Design the pinion that takes 12 mN m at stall, and up to 18,300 rpm, from a small brushed motor into the first wheel of a servo's gear train. With heights from the end of the motor's boss, the 1.5 mm shaft is knurled to 1.58 mm from 0.2 to 1.7 mm, and the wheel (53 teeth, module 0.3, 20°, shifted −0.4) lies from 0.65 to 1.65 mm with its axis 9.45 mm away. The pinion is fitted to the motor first and enters through a 5.05 mm bore under a roof at 2.2 mm; it runs greased indoors, and 200,000 are needed a year.

The distance fixes the tooth count: 9.45 / 0.15 = 63 teeth in all, less 53, leaves 10. So few teeth would be undercut, and a shift of +0.4, which matches the wheel's −0.4, all but removes that.

The tooth force is only 12 / 1.5 = 8 N, about 67 MPa at the root over the wheel's 1 mm face. Brass carries this without heat treatment, and is turned from bar and hobbed.

The tips measure 3.84 mm, so the pinion passes the 5.05 mm bore with 0.6 mm all round. It is 1.8 mm long, from 0.2 to 2.0 mm: it overlaps the wheel by at least 0.35 mm on each side, so the wheel can float, and stays 0.2 mm under the roof.

The 1.5 mm bore leaves 0.5 mm of brass under the teeth. The shaft's knurl bites into it and carries the torque.

The model, in FreeCAD:

```python
"""Motor pinion, up from its end toward the motor: z = 0 lies 0.2 mm above the end of the motor's boss."""

import FreeCAD as App
import Part
from FreeCAD import Vector
from math import acos, cos, pi, radians, sin, tan


class Gear:
    """Spur teeth of 20 degrees."""

    def __init__(self, module, teeth, shift, thinning):
        self.module = module
        self.teeth = teeth
        self.shift = shift
        self.thinning = thinning

    @property
    def pitch_r(self):
        return self.module * self.teeth / 2

    @property
    def tip_r(self):
        return self.pitch_r + self.module * (1 + self.shift)

    @property
    def root_r(self):
        return self.pitch_r - self.module * (1.25 - self.shift)


PRESSURE_ANGLE, SHIFT = 20, 0.4
PINION = (SHIFT, 0.01)
MOTOR_PINION = Gear(0.3, 10, *PINION)
MOTOR_PINION_L = 1.8
MOTOR_PINION_BORE = 1.5
EDGE = 0.1


def gear_outline(gear):
    """Involute teeth, the first of them on +x."""
    angle = radians(PRESSURE_ANGLE)
    base_r = gear.pitch_r * cos(angle)
    thickness = gear.module * (pi / 2 + 2 * gear.shift * tan(angle)) - gear.thinning
    involute = lambda a: tan(a) - a
    half = lambda r: thickness / 2 / gear.pitch_r + involute(angle) - involute(acos(min(base_r / r, 1)))
    at = lambda r, a: Vector(r * cos(a), r * sin(a), 0)
    start_r = max(base_r, gear.root_r)
    flank = (start_r, (start_r + gear.tip_r) / 2, gear.tip_r)
    pitch = 2 * pi / gear.teeth
    edges = []
    for middle in (k * pitch for k in range(gear.teeth)):
        rise = [at(r, middle - half(r)) for r in flank]
        fall = [at(r, middle + half(r)) for r in reversed(flank)]
        if start_r > gear.root_r:
            edges.append(Part.makeLine(at(gear.root_r, middle - half(gear.root_r)), rise[0]))
        edges.append(Part.Arc(*rise).toShape())
        edges.append(Part.Arc(*(at(gear.tip_r, middle + side * half(gear.tip_r)) for side in (-1, 0, 1))).toShape())
        edges.append(Part.Arc(*fall).toShape())
        if start_r > gear.root_r:
            edges.append(Part.makeLine(fall[-1], at(gear.root_r, middle + half(gear.root_r))))
        edges.append(Part.Arc(*(at(gear.root_r, middle + a) for a in (half(start_r), pitch / 2, pitch - half(start_r)))).toShape())
    return Part.Face(Part.Wire(edges))


def chamfered_bore(d, z0, z1, edge=EDGE):
    bottom = Part.makeCone(d / 2 + edge, d / 2, edge, Vector(0, 0, z0))
    middle = Part.makeCylinder(d / 2, z1 - z0 - 2 * edge, Vector(0, 0, z0 + edge))
    top = Part.makeCone(d / 2, d / 2 + edge, edge, Vector(0, 0, z1 - edge))
    return middle.multiFuse([bottom, top]).removeSplitter()


gear = MOTOR_PINION
thickness = MOTOR_PINION_L
bore = MOTOR_PINION_BORE

wheel = gear_outline(gear).extrude(Vector(0, 0, thickness))
wheel = wheel.cut(chamfered_bore(bore, 0, thickness))

result = wheel
Part.show(result)
```
